A reach truck's mast hangs on two pivots, one on each side, and this part is the pivot. From the outer face of the mast rail's 16 mm web, which has a 40 mm hole, a 30 mm thick bearing block begins 6 mm further out and holds a bronze bush of 42.3 mm bore; nothing may stand past the web's inner face, where another rail slides. Each pivot carries up to 14 kN down and 9 kN forward, and hardly turns once the mast is bolted at its foot. 200 a year.

The two loads add up to 16.6 kN, acting in the middle of the bearing block, 21 mm out from the rail. That bends the pivot with 350 N·m at the web, or 56 MPa in the 39.8 mm spigot, so S355 is strong enough and can be welded to the rail without special care.

I turn it in one piece. The spigot fills the rail's hole but is only 12 mm long, so it stops 4 mm short of the inner face and leaves the sliding rail alone. A 60 mm collar seats against the web and gives the weld a broad base. It is 5.8 mm thick, which fills the 6 mm gap to the block and so also centres the mast sideways.

The journal is 42 mm, with 0.3 mm of play in the bush, and it ends 2 mm beyond the block with a chamfer to help the block on. It is oiled instead of painted, as paint would jam in the bush.

The part in build123d (millimetres):

```python
"""Trunnion. z = 0 is the back of the outer rail."""

from math import dist
from build123d import *

OUTER_Y = 330
UPRIGHT_Y = (336, 366)


def outline(corners):
    """A polygon; a third number rounds that corner."""
    with BuildSketch(mode=Mode.PRIVATE) as s:
        Polygon(*[c[:2] for c in corners], align=None)
        for radius in sorted({c[2] for c in corners if len(c) > 2 and c[2]}):
            fillet([v for v in s.vertices() if any(c[2:] == (radius,) and dist(c[:2], (v.X, v.Y)) < 1e-4 for c in corners)], radius)
    return s.sketch


def spun(profile):
    """The solid that a list of (diameter, z) sweeps about z."""
    return Solid.revolve((Plane.XZ * outline([(c[0] / 2, *c[1:]) for c in profile])).face(), 360, Axis.Z)


def turned(profile, place=Pos(), mode=Mode.ADD):
    add(place * spun(profile), mode=mode)


gap = UPRIGHT_Y[0] - OUTER_Y
with BuildPart() as p:
    turned([(0, -12), (38, -12), (39.8, -11), (39.8, 0), (60, 0), (60, gap - 0.2), (42, gap - 0.2), (42, gap + 31), (40, gap + 32), (0, gap + 32)])

result = p.part
```
